A strapped-down battery must not slide on a quadcopter's smooth roof. Four pads lie under it; this is the front one, used once on each side of the centre line.

- Datum: x rearward from the stack centre, y outward from the centre line, on the roof's top face.
- Free area: from x = -19.5, the edge of an opening for the battery leads, to x = 28.4, where countersunk screw heads begin; from y = 2.5, the edge of the roof's slots, to y = 16, the roof's edge. The roof's edge and the opening's have a 0.4 chamfer, so the flat begins at x = -19.1 and ends at y = 15.6.
- The pack presses on the four pads with 20 N in all at full throttle, and pulls sideways in turns.
- The same part must serve left and right.
- Dust and damp grass; packs are changed many times a day.
- 4,000 a year.

Grip on a smooth pack, dusty or damp, comes from rubber with a texture, and moulding makes pad and texture in one step. The pad is bonded to the roof from y = 4.5 to 15, so its outer edge lies on the flat, with 0.6 to spare for the spread in moulding and placing. With the inner edge at 5.3, the outer one would hang 0.2 over the roof's chamfer, unbonded, where a pack or the strap can start to peel it.

It is 47 mm long, which nearly fills the room between the lead opening and the screw heads, and 10.5 wide. The body is 1.6 thick, with diamond studs 0.4 high on a 2.2 pitch. Dirt and water can go between the studs while their tips touch the pack.

The pad is the same at both ends, so half a turn makes a left one into a right one and a single mould serves both. The outer corners are cut off, and the inner edge has a shallow notch, 8 mm long at its floor.

Pressure is no concern: a quarter of 20 N on 141 stud tips of about 0.66 mm² is 0.05 MPa.

CAD program (CadQuery, mm):

```python
"""Front battery pad."""

import cadquery as cq

PAD_T, PAD_RELIEF, PAD_PITCH, PAD_Y = 2, 0.4, 2.2, (4.5, 15)  # the outer edge stays 0.6 inside the roof's chamfer
FRONT_PAD = (4.5, 47, 8)


def both_ends(half):
    return half + [(-x, y) for x, y in reversed(half)]


def battery_pad(length, notch):
    """Its straight inner edge, with the notch, lies on y = 0, its middle on x = 0 and its bonded face on z = 0. On the roof, this origin is at x = 4.5, y = 4.5."""
    wide, end = PAD_Y[1] - PAD_Y[0], length / 2
    half = [(-notch / 2, 2.3), (-notch / 2 - 2.3, 0), (-end, 0), (-end, 3.4), (-end + 5.4, wide)]
    rows = [(k * PAD_PITCH + row % 2 * PAD_PITCH / 2, 1.1 + row * PAD_PITCH * 0.54) for row in range(8) for k in range(-12, 12)]
    studs = [(x, y) for x, y in rows if y < wide - 0.8 and abs(x) < end - 1.2 - max(y - 3, 0) * 0.76 and (y > 3.2 or abs(x) > notch / 2 + 3.6 - y)]
    return (
        cq.Workplane("XY")
        .polyline(both_ends(half))
        .close()
        .extrude(PAD_T - PAD_RELIEF)
        .edges("|Z")
        .fillet(0.6)
        .faces(">Z")
        .workplane(origin=(0, 0, 0))
        .pushPoints(studs)
        .polygon(4, 2 * 0.9)
        .extrude(PAD_RELIEF, taper=30)
    )


result = battery_pad(*FRONT_PAD[1:])
```
